Background: a technician frees a server supply by pressing a thin steel blade sideways. The blade needs a soft, safe end that pushes on without tools and stays on.

Positions are from the module's front face (x = 0, outward positive), its side (y = 0, inward positive) and its underside (z = 0).

- Blade 0.6 mm thick, y 0.76 to 1.36; it ends at x 22 and is 17 mm high (z 21.5 to 38.5) beyond x 6.5.
- A tooth on its outer face, z 24.5 to 29.5, stands 0.7 mm out; its free end is at x 15.2 and faces the module.
- Thumb force about 6 N, toward positive y.
- A handle rod starts at y 13.6; leave at least 9 mm of travel.
- Keep below z 41 and within y −6, where the next module's cord bail passes.
- No rattle.
- 20,000 a year.

Pushed on from the front, the pad has to give way over the tooth and then lock behind it. Black TPE does that and is kind to the thumb; at this volume it is injection moulded.

A blind slot, 1.5 mm wide, takes the blade. Two ribs inside leave only 0.4 mm for its 0.6 mm thickness, so they press it against the slot's outer wall and stop rattle. The tooth springs into a pocket open to the front, and its free end then faces a ledge at x 15.1.

The mould opens along the blade. The core's blade forms the slot and meets a pin from the cavity, which forms the pocket, so no side core is needed. Outer faces have draft, and the mould parts at the crest.

The thumb face is dished and rises to a crest at y −4.4, which keeps the thumb from slipping off forwards. The back at y 4 leaves 9.6 mm to the handle.

The model, in CadQuery:

```python
"""Thumb pad."""

import math

import cadquery as cq

H = 40
T = 0.76
TAB_L = 9  # the side outline is extruded this far each way from y = 0
LEAF_T = 0.6
LEAF_X = (-39, 22)
LEAF_Z = (31.6, 38.5)
PADDLE_Z = 21.5
CATCH_X = 17.2
CATCH_Z = 27
CATCH_L = 4
PAD_X, PAD_Y, PAD_Z, PAD_CREST, PAD_DISH, PAD_R = (7.5, 27.7), (-1.7, 4), (19.5, 40), (25.5, -4.4), 15, 1
PAD_SLOT, PAD_RIBS, PAD_WINDOW_Y, PAD_WINDOW_H = 1.5, (PADDLE_Z + 0.5, 35), (-0.8, 1.4), 8
PAD_DRAFT, PAD_SQUEEZE, PAD_LEDGE, PAD_FLOOR = 0.25, 0.2, CATCH_X - CATCH_L / 2 - 0.1, LEAF_X[1] + 0.2


def about(middle, width):
    return middle - width / 2, middle + width / 2


def block(x, y, z):
    """A box between three pairs of limits."""
    size = [b - a for a, b in (x, y, z)]
    return cq.Workplane("XY").box(*size, centered=False).translate((x[0], y[0], z[0]))


(x0, x1), (face, back), (z0, z1), (crest_x, crest_y) = PAD_X, PAD_Y, PAD_Z, PAD_CREST
d = PAD_DRAFT

# An arc turns twice as far as its chord does from the starting direction
dish_end = (crest_x - 1.2, crest_y + 0.4)
flat_angle = math.atan2(-d / 2, PAD_DISH - x0)
chord_angle = math.atan2(dish_end[1] - face, dish_end[0] - PAD_DISH)
dish_angle = 2 * chord_angle - flat_angle

pad = (
    cq.Workplane("XY")
    .moveTo(x0, face + d / 2)
    .lineTo(PAD_DISH, face)
    .tangentArcPoint(dish_end, relative=False)
    .spline(
        [PAD_CREST, (x1, crest_y + 2.2)],
        tangents=[(math.cos(dish_angle), math.sin(dish_angle)), (0, 1)],
        includeCurrent=True,
    )
    .lineTo(x1, back)
    .lineTo(x0, back - d)
    .close()
    .extrude(H)
)
side = (
    cq.Workplane("XZ")
    .polyline([(x0, z0 + d), (x1, z0), (x1, z1), (x0, z1 - d)])
    .close()
    .extrude(TAB_L, both=True)
)
pad = pad.intersect(side)
pad = (
    pad.edges()
    .filter(
        lambda e: e.Center().x > x0 + 1
        and (abs(e.Center().z - (z0 + z1) / 2) > 1 or e.Center().y > 0)
    )
    .fillet(PAD_R)
)
pad = pad.cut(block((x0, PAD_FLOOR), (T, T + PAD_SLOT), (PADDLE_Z, LEAF_Z[1])))
for z in PAD_RIBS:  # they squeeze the leaf against the slot's outer wall
    pad = pad.union(block((x0, PAD_FLOOR), (T + LEAF_T - PAD_SQUEEZE, T + PAD_SLOT), about(z, 1)))
pad = pad.cut(block((PAD_LEDGE, x1), PAD_WINDOW_Y, about(CATCH_Z, PAD_WINDOW_H)))

result = pad
```
